The right forearm of our small robot ends in a flat plate, and it needs a hand. The hand strikes, pushes an opponent, and helps to lift the 1.6 kg robot off the floor. It need not grip, but it should read as a hand, with fingers curled toward the body and a thumb in front. One a year.

Datum: the centre of the plate's outer face, 24.5 mm beyond the elbow axis. The plate is 21 mm wide from side to side and flat over 35 mm fore and aft, with four 2.2 mm holes on a 12 mm circle, at 45° to its edges. Screws come through from the elbow's side. The fingertips should end 60 to 80 mm beyond the plate.

The elbow servo stalls at 1.37 N m, which is about 15 N sideways at the fingertips. Expect knocks against floors and other robots, and people's fingers nearby.

Fifteen newtons at the fingertips and plenty of knocks suit a folded metal hand better than a printed one. It is one piece of 2 mm aluminium 5052-H32, laser-cut, filed along its edges, folded and then drilled.

The back of the hand lies 12 mm outward of the forearm's middle. A 31.5 mm wide wrist flange folds in under the forearm plate and is tapped M2 in four places. The fingers are one 23 mm strip bent twice, 47° and 43°, and end 68 mm beyond the plate. Thumb and heel fold in from the two long edges, which also stiffens the back.

The wrist is bent most: 15 N × 67 mm is 1.0 N m. Through two threaded holes the section is 27.5 x 2 mm, so the stress is about 55 MPa, well below yield. The free corners of fingertip, heel and wrist are rounded, and the thumb has a round tip. Square edges, as laser and drill leave them, could still cut a finger. So the whole outline is broken by 0.3 mm on both faces while the blank is flat and a file reaches all of it. The holes are only deburred, after drilling and tapping, so that the thin sheet keeps its thread.

The part in CadQuery (millimetres):

```python
"""Right hand. The centre of the forearm plate's outer face lies at (-4, 0, 12); x points toward the fingers, y rearward and z toward the body."""

import math
import cadquery as cq

MEDIUM = 2  # sheet; its edges are drawn square, and broken by 0.3 on the flat blank
M2 = 2
MARK_D, MARK_IN = 1.4, 3  # small holes on the line of a bend, this far from its ends
HUB_R = 6  # radius of the ring of M2 holes in the wrist flange
PALM_OUT = 12  # the back of the hand from the forearm's middle
PALM_L, PALM_FRONT, PALM_REAR = 47, 17.5, 14  # flat length; edges from the middle
WRIST_L = 17.5
FINGER_W, FINGERS = 23, ((47, 19.5), (43, 7))  # bend and flat length of each finger joint
THUMB_FROM, THUMB_W, THUMB_TIP, THUMB_R = 14, 25, (41, 7), 5.5
HEEL_FROM, HEEL_W, HEEL_L = 13, 20, 5.5


def sin(degrees):
    return math.sin(math.radians(degrees))


def cos(degrees):
    return math.cos(math.radians(degrees))


def ring(*angles):
    return [(HUB_R * cos(a), HUB_R * sin(a)) for a in angles]


HORN_SQUARE = ring(45, 135, 225, 315)


def tilt(angle):
    return cq.Location((0, 0, 0), (1, 0, 0), angle)


def fold(parent, start, heading, width, angle, t, marks=0):
    """A bend that leaves the parent plane at start toward heading, and the plane of its flange (y away from the bend)."""
    root = parent * cq.Location((*start, 0), (0, 0, 1), heading - 90)
    centre = root * cq.Location((0, 0, 2 * t))
    bend = (
        cq.Workplane(cq.Plane(root * tilt(90)))
        .center(0, t / 2)
        .rect(width, t)
        .revolve(angle, (0, 1.5 * t), (1, 1.5 * t))
    )
    if marks:
        bend = bend.cut(
            cq.Workplane(cq.Plane(centre * tilt(angle / 2 + 180)))
            .rarray((width - 2 * MARK_IN) / (marks - 1), 1, marks, 1)
            .circle(MARK_D / 2)
            .extrude(2 * t + 0.1)
        )
    return bend, centre * tilt(angle) * cq.Location((0, 0, -2 * t))


def tab(plane, width, length, t, r=1.5):
    """A flange with its two outer corners rounded."""
    sketch = cq.Sketch().push([(0, length / 2)]).rect(width, length).reset().vertices(">Y").fillet(r)
    return cq.Workplane(cq.Plane(plane)).placeSketch(sketch).extrude(t)


def make_left_hand():
    """The back of the hand lies on XY, x toward the fingers, y forward; everything folds toward the palm."""
    wrist_w, wrist_y, finger_y = PALM_FRONT + PALM_REAR, (PALM_FRONT - PALM_REAR) / 2, PALM_FRONT - FINGER_W / 2
    back = [
        (0, -PALM_REAR),
        (HEEL_FROM + HEEL_W, -PALM_REAR),
        (PALM_L - 3, PALM_FRONT - FINGER_W),
        (PALM_L, PALM_FRONT - FINGER_W),
        (PALM_L, PALM_FRONT),
        (0, PALM_FRONT),
    ]
    palm = cq.Location((0, 0, 0))
    hand = (
        cq.Workplane("XY")
        .polyline(back)
        .close()
        .extrude(MEDIUM)
        .edges(cq.selectors.NearestToPointSelector((PALM_L - 3, PALM_FRONT - FINGER_W, MEDIUM / 2)))
        .fillet(3)
    )

    bend, wrist = fold(palm, (0, wrist_y), 180, wrist_w, 90, MEDIUM)
    flange = (
        tab(wrist, wrist_w, WRIST_L, MEDIUM, 3)
        .pushPoints([(x - wrist_y, y + PALM_OUT - 2 * MEDIUM) for x, y in HORN_SQUARE])
        .circle(M2 / 2)
        .cutThruAll()
    )
    hand = hand.union(bend).union(flange)

    tip = (THUMB_TIP[0] - THUMB_FROM - THUMB_W / 2, THUMB_TIP[1])
    heel, nail = [(tip[0] + THUMB_R * cos(a), tip[1] + THUMB_R * sin(a)) for a in (117, -60)]
    bend, thumb = fold(palm, (THUMB_FROM + THUMB_W / 2, PALM_FRONT), 90, THUMB_W, 90, MEDIUM)
    flange = (
        cq.Workplane(cq.Plane(thumb))
        .moveTo(*heel)
        .lineTo(-THUMB_W / 2, 0)
        .lineTo(THUMB_W / 2, 0)
        .lineTo(*nail)
        .threePointArc((tip[0] + THUMB_R, tip[1]), heel)
        .close()
        .extrude(MEDIUM)
    )
    hand = hand.union(bend).union(flange)

    bend, plane = fold(palm, (HEEL_FROM + HEEL_W / 2, -PALM_REAR), 270, HEEL_W, 90, MEDIUM)
    hand = hand.union(bend).union(tab(plane, HEEL_W, HEEL_L, MEDIUM))

    bend, finger = fold(palm, (PALM_L, finger_y), 0, FINGER_W, FINGERS[0][0], MEDIUM, marks=2)
    flange = (
        cq.Workplane(cq.Plane(finger))
        .center(0, FINGERS[0][1] / 2)
        .rect(FINGER_W, FINGERS[0][1])
        .extrude(MEDIUM)
    )
    hand = hand.union(bend).union(flange)

    bend, plane = fold(finger, (0, FINGERS[0][1]), 90, FINGER_W, FINGERS[1][0], MEDIUM, marks=2)
    return hand.union(bend).union(tab(plane, FINGER_W, FINGERS[1][1], MEDIUM, 2))


result = make_left_hand().mirror("XZ")
```
